On the back of a plastic waste bin, this part is what a fixed magnet pulls on to keep the bin in its robot. The magnet is a round pot type, 25 mm across, rated at 140 N on thick, flat steel. With the bin in place its face is 7 mm from the bin's rear wall, which is 3 mm thick and has a 4.5 mm hole for an M4 x 8 screw from inside. The bin can sit 1.5 mm off to either side. It must resist a 50 N tug at its rim, 781 mm above its foot, while the magnet sits 391 mm up. Bins are washed often. Yearly need: 400.

The tug asks 50 × 781 / 391 = 100 N of the magnet, so most of its rated 140 N must survive. That calls for solid magnetic steel with a flat face and no air gap. I turn a disc from S235 bar and zinc plate it against the washing water.

It is 7 mm thick, which fills the space between wall and magnet. At 32 mm across, less a 1 mm chamfer, its flat face measures 30 mm. That is 2.5 mm more than the magnet all round, so a bin that sits 1.5 mm off still covers it fully.

The chamfer lets the disc slide over the magnet's edge as the bin is put in.

An M4 thread runs through the middle. The screw passes 3 mm of wall and enters by 5 mm, so its tip stays 2 mm below the face and can't hold the magnet off.

CAD program (CadQuery, mm):

```python
"""Bin striker. The steel disc on a bin's back that its magnet draws.."""

import cadquery as cq

BIN_Y = (-225, 164)
BIN_MAGNET, STRIKER_D = (25, 8), 32  # holds each bin to the liner against 50 N at its rim
LINER_Y = 179

STRIKER_T = LINER_Y - BIN_MAGNET[1] - BIN_Y[1]

striker = (
    cq.Workplane("XY")
    .circle(STRIKER_D / 2)
    .extrude(STRIKER_T)
    .faces(">Z")
    .edges()
    .chamfer(1)
    .faces(">Z")
    .workplane()
    .hole(4)
)

result = striker
```
